- Gives the flat top ledge of a robot's white front skirt the dark blue-grey of the visor next to it.
- Datum: the middle of the wheel axle, x across, y to the rear.
- The ledge is flat to 187 mm each side, with front corners of 74 mm radius about x = ±113, y = -110. Beyond that its edge rounds off at 8 mm.
- The visor, 2 mm thick, ends at y = -166. The skirt ends at y = 111, where a rear skirt with its own cover follows after a 0.3 mm gap.
- A fixed neck, 272 mm wide at the ledge and with front corners of 30 mm radius, starts at y = -56 and runs back past the skirt's end.
- A fixed scanner, 52 mm in diameter, stands at y = -128.
- Skirt and cover slide off forwards together, past neck and scanner.
- No load; indoors.
- 120 a year.

A flat, dark trim piece needs no tool: I laser-cut it from 2 mm ABS coloured right through, so there is nothing to paint. At 2 mm it lies level with the visor, with a 0.3 mm gap between them.

Sliding off forwards settles the shape. The cover is a U, open to the rear, with a 278 mm opening that clears the neck by 3 mm on each side. A 58 mm slot runs from the scanner back into that opening, so the scanner can pass out through it.

The outer edge reaches 189 mm from the middle, just onto the ledge's rounding, so no white flat shows along its sides. The arms are 50 mm wide. Ahead of the scanner only 9 mm of sheet remains, which is enough because the cover is stuck down flat and carries nothing.

CAD program (CadQuery, mm):

```python
"""Top cover. x and y count from the middle of the axle, z from the ledge; heights named _Z are above the floor."""

import math
import cadquery as cq

SHUT_LINE = 0.3
SKIRT_X, SKIRT_Y, SKIRT_R = 203, 204, 90  # half sizes and corner radius at the lower edge
CHASSIS_Y = 4  # the middle of skirt and chassis lies behind the axle
SKIRT_Z, SKIRT_TOP_Z, SKIRT_DRAFT, SKIRT_EDGE_R = 18, 200, 2.5, 8
CORNER_X, CORNER_Y = SKIRT_X - SKIRT_R, SKIRT_Y - SKIRT_R
NECK_X = 136
NECK_FRONT = -56
NECK_REAR = 144
NECK_R = 32
VISOR_T = 2
VISOR_REAR = -166
SKIRT_SEAM_Y = 111
SCANNER_Y = -128
SCANNER_HOLE = 58


def tan(angle):
    return math.tan(math.radians(angle))


def plan(half, front, rear, r):
    """A plate with an outline from above, with round corners."""
    return (
        cq.Workplane("XY", origin=(0, (front + rear) / 2, 0))
        .rect(2 * half, rear - front)
        .extrude(VISOR_T)
        .edges("|Z")
        .fillet(r)
    )


def skirt_r(z):
    return SKIRT_R - (z - SKIRT_Z) * tan(SKIRT_DRAFT)


def scanner_slot():
    """From the scanner back into the neck, so that the skirt slides off past it."""
    return (
        cq.Workplane("XY", origin=(0, SCANNER_Y / 2, 0))
        .slot2D(-SCANNER_Y + SCANNER_HOLE, SCANNER_HOLE, 90)
        .extrude(VISOR_T)
    )


def one_side(part):
    """What lies ahead of the skirt's seam."""
    behind = cq.Workplane("XY", origin=(0, SKIRT_SEAM_Y - SHUT_LINE / 2, 0)).box(
        2 * SKIRT_X, SKIRT_Y, VISOR_T, centered=(True, False, False)
    )
    return part.cut(behind)


def whole_top_cover():
    """The dark top of front and rear skirt in one, round the neck, before the seam parts it."""
    flat = skirt_r(SKIRT_TOP_Z) - SKIRT_EDGE_R + 2
    half_y = CORNER_Y + flat
    visor = cq.Workplane("XY", origin=(0, VISOR_REAR + 0.3 - SKIRT_R, 0)).box(
        2 * SKIRT_X, SKIRT_R, VISOR_T, centered=(True, False, False)
    )
    return (
        plan(CORNER_X + flat, CHASSIS_Y - half_y, CHASSIS_Y + half_y, flat)
        .cut(visor)
        .cut(plan(NECK_X + 3, NECK_FRONT - 3, NECK_REAR + 3, NECK_R))
        .cut(scanner_slot())
    )


def make_top_cover():
    return one_side(whole_top_cover())


result = make_top_cover()
```
